- Leads oil from the bottom of a small tank up to a hand pump's inlet valve.
- Heights are from the flat underside of the pump's valve block, which closes the tank.
- Block: M12 x 1 thread, 11 mm deep. The 9 mm inlet ball must rest 9 mm up in this bore, on the end of the part itself.
- When the ball is shut, up to 9 bar presses on it from above.
- Tank floor: 214 mm down. Sediment collects there.
- Oil level: 10 mm down at its highest, so the joint with the block stands in air and must be sealed.
- Strainer: M12 x 1 inside, 9 mm deep, reaching 12 mm below the end that it is screwed to.
- A 12 mm rod runs parallel, 15 mm away between centres.
- Flow: 13.5 cm³ of cold or warm mineral oil in an upstroke of 0.4 s.
- 1,500 a year.

The upper end has to be pipe and valve seat at once. It is faced square, and the 9 mm ball lies on the edge of the 7 mm bore. The ball is pressed down with only 0.9 MPa × 38.5 mm² = 35 N, so mild steel will do for the seat.

The bore also decides how well the pump fills. At 13.5 cm³ in 0.4 s the oil moves at 33,900 / 38.5 = 880 mm/s, slow enough for a suction line. Stock tube, 14 x 3.5 mm, already has this bore, so only the ends are turned.

Both ends carry 7 mm of M12 x 1. The shoulder behind the upper thread stops on the block and so puts the seat at its height. Bare metal there isn't sure to keep air out on the upstroke, or to hold the 9 bar above the ball, so this thread is sealed and locked with anaerobic adhesive. Undercuts of 10.6 mm let both shoulders seat fully and leave 1.8 mm of wall.

With a length of 205 mm, the strainer ends 6 mm above the floor, out of the sediment.

The model, in build123d:

```python
"""Suction tube, upright. z = 0 is its lower end, which carries the strainer; the block's underside is at z = 196."""

from build123d import *

SUCTION_D, SUCTION_BORE, SUCTION_L, SUCTION_THREAD, SUCTION_END, SUCTION_NECK, SUCTION_RELIEF = 14, 7, 205, 12, 9, 10.6, 2
ON_FLOOR = (Align.CENTER, Align.CENTER, Align.MIN)
CUT = Mode.SUBTRACT


def rod(d, z0, z1, mode=Mode.ADD):
    with Locations((0, 0, z0)):
        Cylinder(d / 2, z1 - z0, align=ON_FLOOR, mode=mode)


def groove(root, z0, width):
    add(Pos(0, 0, z0) * (Solid.make_cylinder(root, width) - Solid.make_cylinder(root / 2, width)), mode=CUT)


def rims(builder, *places):
    """The round edges with the given (diameter, height)."""
    return [e for e in builder.edges().filter_by(GeomType.CIRCLE)
            if any(abs(2 * e.radius - d) + abs(e.arc_center.Z - z) < 0.01 for d, z in places)]


with BuildPart() as p:
    rod(SUCTION_THREAD, 0, SUCTION_L)  # M12 x 1 at both ends
    rod(SUCTION_D, SUCTION_END, SUCTION_L - SUCTION_END)
    for z in (SUCTION_END - SUCTION_RELIEF, SUCTION_L - SUCTION_END):
        groove(SUCTION_NECK, z, SUCTION_RELIEF)
    chamfer(rims(p, (SUCTION_THREAD, 0), (SUCTION_THREAD, SUCTION_L)), 0.7)
    Hole(SUCTION_BORE / 2)

result = p.part
```
